Our wafer hands bolt to a robot's flip drive through one adapter. Please design it; we build 300 a year.

Origin: the flip axis, at the drive flange's front face. The flange is 60 mm across, with M4 threads at 21.5 each side and 3.5 up. Two 3 mm dowels stand 4.5 mm out of it, at 21.5 each side and 7 down.

The hand's root is 50 mm wide. Its underside lies 2.5 below the axis, and it occupies 35 to 83 mm forward. It has M4 screws 34 apart both ways, the first pair at 41 forward. It must be located sideways.

Two air fittings with M5 stems, 4 mm long, hang underneath on the centre line at 50.5 and 61.5 forward. They must not leak upward. A small socket screws to the left side with one M3.

Hand and wafer weigh 1.5 kg, taken at 290 mm forward, and are turned upside down. The lift's peak makes them 4.6 times as heavy.

I mill a small U-shaped bracket from 6061-T6: a heel against the flange, a floor under the hand, and two walls beside it.

The floor is 60 mm wide and 9.5 mm thick. At the lift's peak the load gives 1.5 × 9.81 × 4.6 × 0.29 = 20 N m at the flange, which bends the floor to only 22 MPa. The air fittings set the thickness: their M5 threads are blind, 5.5 mm deep with the drill below, and leave 2.4 mm closed, or 1.1 mm under the drill's point, which still seals. The hand's M4 threads go right through.

The walls are 5 mm thick and 48 mm long, and hold the 50 mm root between them. Exactly 50 mm apart, they would leave the root no play to go in. So the gap is 50.05 to 50.10 mm, drawn at 50.075, for a root of 50.00 mm at most.

The heel is 10 mm thick and 21 mm high. Its two M4 screws hold it, while two dowels take the flip torque. Upside down, the heel levers about its upper edge, 5.5 mm from the screws, and each screw sees about 1,800 N.

CAD program (FreeCAD, mm):

```python
"""Hand mount. x along the hand from the flange, z up from the flip axis. The hand's root lies between its walls."""

import FreeCAD as App
import Part
from FreeCAD import Vector

PITCH = {2: 0.4, 3: 0.5, 4: 0.7, 5: 0.8, 6: 1, 10: 1}  # by thread size; the M10 is a fine thread, not used here
CLEAR = {2: 2.4, 3: 3.4, 4: 4.5, 5: 5.5, 6: 6.6}
REAM = 0.02

FLANGE_FRONT = 111
MOUNT_TIP, MOUNT_W, MOUNT_LOW, MOUNT_SEAT, MOUNT_HIGH, MOUNT_WALL, MOUNT_WALL_L, HEEL_T = 194, 60, -12, -2.5, 9, 5, 48, 10
HEEL_BOLTS, HEEL_DOWELS = [(-21.5, 3.5), (21.5, 3.5)], [(-21.5, -7), (21.5, -7)]  # across, up
ROOT_PLAY = 0.075  # of the hand's 50 mm root between the walls: the middle of 0.05 to 0.10
HAND_HOLES = [(x, y) for x in (152, 186) for y in (-17, 17)]
TEE_X = (161.5, 172.5)
HAND_SOCKET_X = 142
HAND_SOCKET_Z = -7.2
Y, Z = Vector(0, 1, 0), Vector(0, 0, 1)
NX = Vector(-1, 0, 0)
NZ = Vector(0, 0, -1)


def facing(way, points):
    """Places on a face that looks that way."""
    return [(Vector(*p), way) for p in points]


def level(points, z, way=Z):
    return facing(way, [(x, y, z) for x, y in points])


def moved(points, by):
    return [(x + by[0], y + by[1]) for x, y in points]


def bore(shape, places, d, depth):
    for point, way in places:
        shape = shape.cut(Part.makeCylinder(d / 2, depth, point, way * -1))
    return shape


def tap(shape, places, m, depth):
    """Blind threads, with the tap drill two pitches deeper."""
    shape = bore(shape, places, m, depth)
    return bore(shape, places, m - PITCH[m], depth + 2 * PITCH[m])


def ream(shape, places, d, depth):
    """Blind dowel holes, with the drill a little deeper."""
    shape = bore(shape, places, d, depth)
    return bore(shape, places, round(d) - 0.2, depth + 1)


def block(xs, ys, zs):
    return Part.makeBox(abs(xs[1] - xs[0]), abs(ys[1] - ys[0]), abs(zs[1] - zs[0]), Vector(min(xs), min(ys), min(zs)))


def on_flip_axis(points, x, z, way):
    """Places across the flip axis, from (across, up)."""
    return facing(way, [(x, y, z + up) for y, up in points])


long, half = MOUNT_TIP - FLANGE_FRONT, MOUNT_W / 2
mount = block((0, long), (-half, half), (MOUNT_LOW, MOUNT_SEAT))
mount = mount.fuse(block((0, HEEL_T), (-half, half), (MOUNT_SEAT, MOUNT_HIGH)))
for k in (-1, 1):
    mount = mount.fuse(block((long - MOUNT_WALL_L, long), (k * half, k * (half - MOUNT_WALL + ROOT_PLAY / 2)), (MOUNT_SEAT, MOUNT_HIGH)))
mount = mount.removeSplitter()
mount = bore(mount, level(moved(HAND_HOLES, (-FLANGE_FRONT, 0)), MOUNT_SEAT), 4, MOUNT_SEAT - MOUNT_LOW)
mount = tap(mount, level([(x - FLANGE_FRONT, 0) for x in TEE_X], MOUNT_LOW, NZ), 5, 5.5)  # blind: each tee's free mouth is a port for the hand
mount = bore(mount, on_flip_axis(HEEL_BOLTS, 0, 0, NX), CLEAR[4], HEEL_T)
mount = ream(mount, on_flip_axis(HEEL_DOWELS, 0, 0, NX), 3 + REAM, 6)
mount = tap(mount, facing(Y, [(HAND_SOCKET_X - FLANGE_FRONT, half, HAND_SOCKET_Z)]), 3, 6)

result = mount
Part.show(result)
```
